- A welding robot's wire spool turns in front of an earthed steel stand. The wire is at welding voltage, and a slack turn that slips off the spool must not touch the stand.
- Datum: the spool's axis at the stand's face.
- Spool: 200 mm across. Its rear flange begins 14.2 mm off the stand, and the rearmost turn of wire lies about 19 mm off.
- The spindle's foot, 60 mm across and 8.7 mm high, is of bare aluminium and stands directly on the steel. The spool's plastic hub turns right in front of it.
- The stand has three M4 threads on a 132 mm circle.
- The wire leaves sideways to an inlet about 200 mm from the axis and 42 mm off the stand.
- Load: a springy loop of 1.2 mm wire, and careless spool changes.
- Stray spatter is possible.
- One per robot, 400 robots a year.

What matters is an insulating dish behind the spool. I vacuum-form it from polycarbonate, which insulates and is tough. The tool is simple, which suits 400 a year; an injection mould of this size would not pay.

- **Diameter:** 252 mm at the rim. That leaves about 23 mm round the spool, so a loose turn falls into the dish.
- **Rim height:** 28 mm. The rear flange sits inside it, yet even the rearmost turn clears the rim by about 3 mm on its way to the inlet.
- **Wall:** 1.7 mm, with a 12 mm corner radius and 5° of draft, so the sheet draws evenly and comes off the tool.
- **Centre hole:** 62 mm. The spindle clamps on steel and not on plastic. But through a plain hole its earthed foot would stand bare for 7 mm above the dish's floor, where a loose turn can touch it. So the hole is cut in the top of a neck, which is formed with the dish and rises 6 mm round the foot. That leaves 1 mm to the turning hub, too little for the 1.2 mm wire to slip through.
- **Fixing:** three 5 mm holes for M4 screws, with room for the plastic to expand; large washers spread the load. Steel screws and washers would stand 5 mm high in the dish, at earth, just where a loose turn may lie. So both are of polyamide, which is strong enough for so light a part; the screws are tightened gently.

The model, in build123d:

```python
"""Spool guard."""

import math
from collections import namedtuple
from functools import cache
from build123d import *

NEAR = Plane((0, 0, 0), (1, 0, 0), (0, -1, 0)).location
Screws = namedtuple("Screws", "face spots m grip length")  # a screwed joint: the heads stand grip above the face
Holes = namedtuple("Holes", "face spots d depth kind")  # kind: drill, ream, tap or sink
Seat = namedtuple("Seat", "floor d height fit chamfered", defaults=[False, True])  # a round machined face or bore; fit: H7
Pocket = namedtuple("Pocket", "floor w h r height")
Flat = namedtuple("Flat", "floor w h height")  # an open face
Round = namedtuple("Round", "start outer inner edge", defaults=[(), 0.4])  # steps (d, up to z) or tapers (d, d, up to z)


def circle(pcd, n, start=0):
    return [(pcd / 2 * math.cos(a), pcd / 2 * math.sin(a)) for a in (math.radians(start + 360 * k / n) for k in range(n))]


def corners(w, h):
    return [(w / 2, h / 2), (-w / 2, h / 2), (-w / 2, -h / 2), (w / 2, -h / 2)]


PITCH = {2.5: 0.45, 3: 0.5, 4: 0.7, 5: 0.8, 6: 1, 8: 1.25, 10: 1.5, 12: 1.75}
REAM_STOCK = 0.2
LEAD_IN = 0.5
SINK_PILOT = 1.5
STAND_FACE = -246
SPOOL_X = -16
SPOOL_Z = 450
GUARD_R, GUARD_H, GUARD_T, GUARD_BEND, GUARD_DRAFT = 126, 28, 1.7, 12, 5
GUARD_NECK, GUARD_NECK_BEND = 6, 4  # the neck's height above the floor: it keeps the live wire off the spindle's earthed foot
SPOOL_AT = Pos(SPOOL_X, STAND_FACE - GUARD_T, SPOOL_Z) * NEAR
GUARD_AT = SPOOL_AT * Pos(0, 0, -GUARD_T)
GUARD_WASHER = (4.3, 12, 1)
SPOOL_GUARD_SCREWS = Screws(GUARD_AT, circle(132, 3, 30), 4, GUARD_T + GUARD_WASHER[2], 8)  # of polyamide, like their washers: steel would be at earth
BRAKE_FLOOR = 52
BRAKE_STUD = 14
SPINDLE = Round(-GUARD_T, [(60, 7), (19.8, BRAKE_FLOOR + 1), (BRAKE_STUD, 62), (7.6, 65), (10, 89)])


def hull(circles, inset=0):
    """The face inside a band round circles (x, y, r), given anticlockwise."""
    rounds = [(Vector(x, y), r - inset) for x, y, r in circles]
    pairs = list(zip(rounds, rounds[1:] + rounds[:1]))
    turns = [math.atan2((b - a).Y, (b - a).X) - math.acos((ra - rb) / (b - a).length) for (a, ra), (b, rb) in pairs]
    edges = []
    for ((a, ra), (b, rb)), t, after in zip(pairs, turns, turns[1:] + turns[:1]):
        ways = [Vector(math.cos(u), math.sin(u)) for u in (t, t + (after - t) % math.tau / 2, after)]
        edges += [Edge.make_line(a + ways[0] * ra, b + ways[0] * rb), Edge.make_three_point_arc(*(b + w * rb for w in ways))]
    return Face(Wire(edges))


def oblong(w, h, r):
    return hull([(x, y, r) for x, y in corners(w - 2 * r, h - 2 * r)])


def spun(points, r=0):
    """A solid of revolution about z through points (radius, z), its corners rounded by r."""
    with BuildPart() as solid:
        with BuildSketch(Plane.XZ) as half:
            with BuildLine():
                Polyline(*points, close=True)
            make_face()
            if r:
                fillet([v for v in half.vertices() if v.X > 0.01], r)
        revolve(axis=Axis.Z)
    return solid.part


def machine(*features):
    """Cuts faces, bores, pockets and holes from the part that is being built."""
    for f in features:
        if isinstance(f, Holes):
            r = f.d / 2
            lower = [(r, -f.depth), (0, -f.depth)]
            if f.kind == "tap":  # the core hole runs on under the thread
                core, end = r - PITCH[f.d] / 2, -f.depth - 2 * PITCH[f.d]
                lower[1:] = [(core, -f.depth), (core, end), (0, end)]
            if f.kind == "ream":  # and the drilled hole under the reamed one
                lower[1:] = [(r - REAM_STOCK / 2, -f.depth), (r - REAM_STOCK / 2, -f.depth - 1), (0, -f.depth - 1)]
            if f.kind == "sink":  # a cone of 90 degrees over a pilot hole
                lower = [(r, 0), (SINK_PILOT / 2, SINK_PILOT / 2 - r), (SINK_PILOT / 2, -f.depth), (0, -f.depth)]
            drill = spun([(0, 0.5), (r, 0.5), *lower])
            cutters = [f.face * Pos(*spot) * drill for spot in f.spots]
        elif isinstance(f, Seat):
            r = f.d / 2
            mouth = [(r, f.height - LEAD_IN), (r + LEAD_IN, f.height)] if f.fit and f.chamfered else [(r, f.height)]
            cutters = [f.floor * spun([(0, 0), (r, 0), *mouth, (0, f.height)])]
        else:
            outline = (oblong(f.w, f.h, f.r) if isinstance(f, Pocket) else Face.make_rect(f.w, f.h) if isinstance(f, Flat)
                       else hull([(0, s * (f.h - f.w) / 2, f.w / 2) for s in (1, -1)]))
            cutters = [f.floor * Solid.extrude(outline, (0, 0, f.height))]
        add(cutters, mode=Mode.SUBTRACT)


GUARD_HOLE = Seat(Pos(0, 0, -0.5), SPINDLE.outer[0][0] + 2, GUARD_NECK + GUARD_T + 1)  # opens the neck's top: the spindle stands on the steel
GUARD_FEATURES = [Holes(Pos(0, 0, GUARD_T), SPOOL_GUARD_SCREWS.spots, 5, GUARD_T + 1, "drill")]


def guard_dish(inset, height):
    """What lies within the guard's outside, less inset all round."""
    lean = math.radians(GUARD_DRAFT)
    wall = [(GUARD_R - inset / math.cos(lean) + (z - GUARD_H) * math.tan(lean), z) for z in (inset, height)]
    neck = [(SPINDLE.outer[0][0] / 2 + 2 + inset / math.cos(lean) + (GUARD_NECK - z) * math.tan(lean), z) for z in (GUARD_NECK + inset, inset)]
    with BuildPart() as dish:
        add(spun([(0, GUARD_NECK + inset), *neck, *wall, (0, height)]))
        for end, bend in ((0, GUARD_NECK_BEND), (-1, GUARD_BEND)):  # the floor's inner and outer edge
            fillet(dish.edges().filter_by(GeomType.CIRCLE).group_by(Axis.Z)[0].sort_by(SortBy.LENGTH)[end], bend - inset)
    return dish.part


@cache
def make_spool_guard():
    """Of plastic: a slack turn of the live wire may lie against it."""
    with BuildPart() as guard:
        add(guard_dish(0, GUARD_H))
        add(guard_dish(GUARD_T, GUARD_H + 1), mode=Mode.SUBTRACT)
        machine(GUARD_HOLE, *GUARD_FEATURES)
    return guard.part


result = make_spool_guard()
```
